Job: keep the cross-section of a long welded box square. The box is the driven-side wall of a large measuring machine. Its two side plates stand 370 mm apart inside. A floor bar has its top at z 170 above the hall floor, and a deck has its underside at z 635. Your piece stands across the box and joins all four. Continuous welds run lengthwise along the four inner corners and must not be interrupted.

In a hard stop the rails on top push sideways with about 11 kN. Stiffness matters more than strength, but the whole machine has a weight limit. The frame is stress-relieved after welding. There are seven per machine, 975 mm apart, so 175 a year.

A flat plate does this best, since it is stiff in its own plane. I laser-cut it from 12.7 mm S235, 370 × 465 mm, to fill the space between side plates, floor bar and deck.

All four corners are sniped by 25 mm so that the long corner welds pass through.

The plate has strength to spare, so an upright slot 148 mm wide and 232 mm high takes out about 3 kg. It leaves 111 mm of plate on each side. At its narrowest, 222 × 12.7 mm carries the 11 kN at about 4 MPa in shear. The slot does cost stiffness. If one rib took the whole push, the uncut plate would rack by 11,000 × 465 / (80,000 × 370 × 12.7) = 0.014 mm; the slotted one racks by about 0.03 mm, since the strips beside the slot also bend. That is about half the stiffness gone, but 0.03 mm is little in a hard stop, and the seven slots save 21 kg. The laser cuts outline and slot in one go, and nothing needs machining.

The part in CadQuery (millimetres):

```python
"""Right rib. Its lower edge is at z 0 here, and stands on the floor bar at z 170 above the hall floor."""

import cadquery as cq

PLATE_13 = 12.7
RIGHT_WALL_HALF = 225
CORE_INSET = 40  # from the panels to the inside of the side plates
FLOOR_BAR_Z = 140
FLOOR_BAR_THICK = 30
DECK_Z = 645
DECK_THICK = 10
RIB_SNIPE = 25


def rib(wall_half, top):
    """Cross wall with its corners sniped for the long welds."""
    half, height = wall_half - CORE_INSET, top - FLOOR_BAR_Z - FLOOR_BAR_THICK
    return (
        cq.Workplane("XY")
        .box(2 * half, PLATE_13, height, centered=(True, True, False))
        .edges("|Y")
        .chamfer(RIB_SNIPE)
        .faces("<Y")
        .workplane(centerOption="CenterOfBoundBox")
        .slot2D(height / 2, half * 0.8, 90)
        .cutThruAll()
    )


result = rib(RIGHT_WALL_HALF, DECK_Z - DECK_THICK)
```
